A tool that rolls about a horizontal axis is hung from a 60 mm square drop tube by this piece. With the roll axis as datum, the tube ends 62 mm above it, and a clamp plate behind the tube has four M10 bolts, 76 mm apart across and 50 mm in height, centred 102 mm up. A bearing housing with an 88 mm collar lies on the axis. The piece also holds an M22 x 1.5 index cylinder 92 mm below the axis, an M8 stop screw 66 mm below it, and a valve with an M16 x 1.5 thread 16 mm long at a radius of 79.5 mm, 45° below level on the left, seen from the tool. The tool brings 0.8 kN m of tipping. Sixty a year.

Everything that has to keep its place against the rolling tool belongs on one plate. Then a single laser cut sets all the positions, and the unit can be built on the bench and clamped on whole.

The plate is 16 mm S355, as thick as the valve's thread is long. Tipping pulls hardest on the two upper clamp bolts, with about 6 kN each. They screw straight into the plate, so no nuts stand in front where the tool turns.

The outline follows the holes: 104 mm wide at the top for the clamp, 152 mm where the valve sits, and narrow again round the index cylinder at the foot. The 88.4 mm bore slips over the housing's collar, which is welded in. The threads are masked when the weldment is painted.

CAD program (FreeCAD, mm):

```python
"""Roll carrier, drawn lying flat: the roll axis is Z, up is +Y, and the face at z = 0 lies against the drop tube."""

import math

import FreeCAD as App
import Part
from FreeCAD import Vector

WELD_PLAY = 0.4
COLLAR_D = 88
DROP_FOOT = 62
CLAMP_W = 104
CLAMP_H = 80
CLAMP_BOLTS = (76, 50)
CARRIER_T = 16
INDEX_R = 92
ROLL_STOP_R = 66  # the stop screw, whose head meets that of a screw on the tool; nearer the axis than the valve
LEVEL_R = 79.5
LEVEL_AT = -135
LEVEL_NOSE = 16


def grid(along_x, along_y):
    return [Vector(i * along_x / 2, j * along_y / 2, 0) for i in (-1, 1) for j in (-1, 1)]


def outline(points, radius):
    corners = [Vector(x, y, 0) for x, y in points]
    arcs = []
    for i, corner in enumerate(corners):
        back = (corners[i - 1] - corner).normalize()
        ahead = (corners[(i + 1) % len(corners)] - corner).normalize()
        angle = back.getAngle(ahead) / 2
        reach = radius / math.tan(angle)
        middle = corner + (back + ahead).normalize() * (radius / math.sin(angle) - radius)
        arcs.append((corner + back * reach, middle, corner + ahead * reach))
    edges = []
    for i, arc in enumerate(arcs):
        edges.append(Part.Arc(*arc).toShape())
        edges.append(Part.LineSegment(arc[2], arcs[(i + 1) % len(arcs)][0]).toShape())
    return Part.Face(Part.Wire(edges))


def holes(places, diameter):
    return [Part.makeCylinder(diameter / 2, CARRIER_T, place) for place in places]


ROLL_CLAMP_Z = DROP_FOOT + CLAMP_H / 2
LEVEL_SPOT = App.Rotation(Vector(0, 0, 1), LEVEL_AT).multVec(Vector(LEVEL_R, 0, 0))

half = [(26, -INDEX_R - 24), (CLAMP_W / 2 + 24, -62), (CLAMP_W / 2 + 8, 40), (CLAMP_W / 2, DROP_FOOT + CLAMP_H)]
piece = outline(half + [(-x, y) for x, y in half[::-1]], radius=6).extrude(Vector(0, 0, CARRIER_T))
piece = piece.cut(
    holes([Vector(0, 0, 0)], COLLAR_D + WELD_PLAY)
    + holes([Vector(0, ROLL_CLAMP_Z, 0) + place for place in grid(*CLAMP_BOLTS)], 10)
    + holes([Vector(0, -INDEX_R, 0)], 22)
    + holes([Vector(0, -ROLL_STOP_R, 0)], 8)
    + holes([LEVEL_SPOT], LEVEL_NOSE)
)

result = piece
Part.show(result)
```
